Each of a drone's four motors stands on the end of a 50 mm arm tube with a 1.5 mm wall, and this piece joins the two; 20,000 are needed a year. From the tube's axis and the piece's middle, the motor's flat foot, which has M6 threads at ±21 mm along and ±36 mm across, rests 38 mm up, and water must escape from the open neck at its centre; the tube ends 33 mm outward and has a 5.1 mm locating hole in one side at the middle, a cover on the end face needs two M4 threads at ±19 mm across and 27 mm up, and on two arms a 7 mm bracket hangs on M5 bolts at ±18 mm along, 40 mm down. The motor lifts with 540 N and twists with 24 N m, outdoors.

Everything the motor and tube need can be drawn as one section, so the mount is a hollow 6061-T6 extrusion, sawn to 66 mm, then bored, drilled, tapped and slit.

A ring with a 50.1 mm bore surrounds the tube. Extrusion can miss such a bore by about 0.5 mm, too much for 0.1 mm of play, so it is extruded at 49 mm and bored to size before the ring is slit. A 3 mm slit and two ears below let M5 bolts close it, and the bracket hangs on the same bolts. A clamp spreads its grip over the thin tube. An M5 screw from the side enters the tube's hole and sets the angle.

The top plate is 86 mm wide and 5 mm thick. Each motor screw pulls 540 / 4 = 135 N, 12 mm outside the stem, which bends the plate with only about 12 MPa. Its overhang leaves room for screw heads underneath.

A channel 28 mm wide and 8.5 mm deep runs the full length under the motor and drains its neck. The stem beside it is thick enough for the cover's M4 threads.

The part in OpenSCAD (millimetres):

```openscad
// Motor mount.

$fn = 96;
eps = 0.01;

PITCH = [[3, 0.5], [4, 0.7], [5, 0.8], [6, 1], [8, 1.25], [10, 1.5], [12, 1.5], [20, 1.5]];  // ISO metric; M12 and M20 are fine
ARM_D = 50;
MOUNT_L = 66;
MOUNT_W = 86;
MOUNT_TOP = 38;
MOUNT_EAR = 7.5;
MOUNT_RING = 28.5;
MOUNT_SLIT = 3;
MOUNT_BOLTS = [-18, 18];
MOUNT_BOLT_Z = -40;
MOTOR_BOLTS = corners(21, 36);
ARM_CAP_SCREWS = [[19, 27], [-19, 27]];
MOUNT_PEG = 30.8;

function corners(x, y) = [[x, y], [-x, y], [-x, -y], [x, -y]];

module oblong(length, width, r) {
    offset(r) square([length - 2 * r, width - 2 * r], center = true);
}

// A drilled hole along +z. deep: to the drill's tip; tap: the length of the thread.
module drill(d, deep, tap = 0) {
    core = (tap > 0 ? d - lookup(d, PITCH) : d) / 2;
    thread = tap > 0 ? [[d / 2, -eps], [d / 2, tap], [core, tap]] : [[core, -eps]];
    rotate_extrude()
        polygon(concat([[0, -eps]], thread, [[core, deep - core / tan(59)], [0, deep]]));
}

module mount_holes() {
    for (p = MOTOR_BOLTS)
        translate([p[0], p[1], MOUNT_TOP]) rotate([180, 0, 0]) drill(6.6, 9);
    translate([0, MOUNT_PEG, 0]) rotate([90, 0, 0]) drill(5, 14, tap = 10);
    for (x = MOUNT_BOLTS)
        translate([x, -MOUNT_EAR, MOUNT_BOLT_Z]) rotate([-90, 0, 0]) drill(5.5, 2 * MOUNT_EAR + 5.5);
    for (p = ARM_CAP_SCREWS)
        translate([MOUNT_L / 2, p[0], p[1]]) rotate([0, -90, 0]) drill(4, 14, tap = 10);
}

// The block under the motor, with its flange
module head() {
    offset(r = 1) offset(delta = -1)        // the flange's edges
        offset(r = -3) offset(delta = 3)    // the corners under the flange
            polygon([
                [24, 0], [24, MOUNT_TOP - 5], [MOUNT_W / 2, MOUNT_TOP - 5], [MOUNT_W / 2, MOUNT_TOP],
                [-MOUNT_W / 2, MOUNT_TOP], [-MOUNT_W / 2, MOUNT_TOP - 5], [-24, MOUNT_TOP - 5], [-24, 0]
            ]);
}

module mount_profile() {
    difference() {
        union() {
            circle(MOUNT_RING, $fn = 192);
            head();
            oblong(2 * MOUNT_PEG, 12, 1);
            translate([0, MOUNT_BOLT_Z + 16]) oblong(2 * MOUNT_EAR, 48, 2);
        }
        translate([0, MOUNT_RING + 7]) oblong(28, 12, 2);  // drains the motor's neck
        circle(ARM_D / 2 + 0.05, $fn = 192);
    }
}

module mount() {
    difference() {
        rotate([90, 0, 90]) linear_extrude(MOUNT_L, center = true) mount_profile();
        translate([-MOUNT_L / 2 - eps, -MOUNT_SLIT / 2, -ARM_D])
            cube([MOUNT_L + 2 * eps, MOUNT_SLIT, ARM_D]);
        mount_holes();
    }
}

mount();
```
